This part carries a robot's arm on its slewing bearing. Zero is the turning axis at the bearing's top face; +y is rearward. The turning inner ring has a 55 mm bore and eight holes on a 65 mm circle, through which M5 screws rise 12.5 mm. A fixed seal lip needs a flat face 1 mm up, at 87 mm radius. On top stand two arm plates, each with three M6 threads at x ±28, y 40, 55 and 70 and a 5 mm dowel at y 28; a cylinder foot with M6 threads at (41, -33), (63, -33) and (52, 2); a box with M4 screws at x -56 and 22, y -33 and 11; and a camera with M3 threads at (-41, -54) and (-23, -54). Four cables of 3 to 6 mm pass up the axis. The arm tilts it with 210 N·m, and the cylinder pushes 5.7 kN. Outdoors; 30 a year.

Nearly everything here is round or on a bolt pattern, so I turn a disc from a slug and drill it from both sides. It is 7075-T6, because the arm's plates and the cylinder's foot pull against each other through it.

A 54.98 mm spigot centres it in the bearing. A step 80 mm across and 1 mm high rests on the inner ring and keeps the rest clear of the fixed parts. The flange is 14 mm thick, so the M5 threads from below have their full 12.5 mm.

Arm plates, foot and camera are screwed from beneath with countersunk heads, which leaves the underside flat. The outermost heads end at 82 mm radius, inside the lip's track at 87 mm, and the 180 mm diameter gives the lip a land. Two press-fit dowel holes place the arm plates. A 26 mm bore with chamfered edges takes the cables.

The part in CadQuery (millimetres):

```python
"""Turret table. Z = 0 lies 8 mm below the bearing's top face; x and y count from the turning axis."""

import cadquery as cq

CLEAR = {2: 2.4, 2.5: 2.9, 3: 3.4, 4: 4.5, 5: 5.5, 6: 6.6, 8: 9}
SUNK_HEAD = 2.24  # countersunk head, in diameters
LEAD_IN = 0.5


def grid(xs, ys):
    return [(x, y) for x in xs for y in ys]


table_d = 180
table_z = 9
table_t = 14
table_top = table_z + table_t
slew_sizes, slew_z = (55, 120, 15), -7  # crossed-roller ring with plain holes in both rings
slew_pitch_circle, slew_count, slew_start = 65, 8, 22.5
cable_bore = 26
junction_screws = grid((-56, 22), (-33, 11))
turret_camera_at, small_camera_screws = (-32, -54), grid((-9, 9), (0,))
cheek_x = 21
cheek_t = 14
cheek_screws = (40, 55, 70)
cheek_dowel = 28
cylinder_x, shoulder_pivot = 52, (-30, table_top + 22)
clevis_screws = [(-11, -3), (11, -3), (0, 32)]


def flipped(points):
    return [(x, -y) for x, y in points]


def moved(points, by):
    return [(x + by[0], y + by[1]) for x, y in points]


slew_top = slew_z + slew_sizes[2]
table_profile = [
    (cable_bore / 2, 3),
    (54.98 / 2, 3),
    (54.98 / 2, slew_top),
    (80 / 2, slew_top),
    (80 / 2, table_z),
    (table_d / 2, table_z),
    (table_d / 2, table_top),
    (cable_bore / 2, table_top),
]


def table_sunk_screws():
    return grid((-cheek_x - cheek_t / 2, cheek_x + cheek_t / 2), cheek_screws) + moved(clevis_screws, (cylinder_x, shoulder_pivot[0]))


top = cq.Workplane("XY", origin=(0, 0, table_top))
# A face that looks down; its points are given through flipped()
under = cq.Workplane(cq.Plane(origin=(0, 0, table_z), xDir=(1, 0, 0), normal=(0, 0, -1)))

table = cq.Workplane("XZ").polyline(table_profile).close().revolve(360, (0, 0, 0), (0, 1, 0))
table = table.faces(">Z").edges().chamfer(1)
table = table.faces("<Z").edges(cq.selectors.RadiusNthSelector(0)).chamfer(1)
table = table.faces("<Z").edges(cq.selectors.RadiusNthSelector(-1)).chamfer(LEAD_IN)

table = (
    table.copyWorkplane(top)
    .polarArray(slew_pitch_circle / 2, slew_start, 360, slew_count)
    .hole(5)
    .pushPoints(junction_screws)
    .hole(4)
)
table = (
    table.copyWorkplane(under)
    .pushPoints(flipped(table_sunk_screws()))
    .cskHole(CLEAR[6], SUNK_HEAD * 6, 90)
    .pushPoints(flipped(moved(small_camera_screws, turret_camera_at)))
    .cskHole(CLEAR[3], SUNK_HEAD * 3, 90)
)
table = (
    table.copyWorkplane(top)
    .pushPoints(grid((-cheek_x - cheek_t / 2, cheek_x + cheek_t / 2), (cheek_dowel,)))
    .hole(4.98)
)

result = table
```
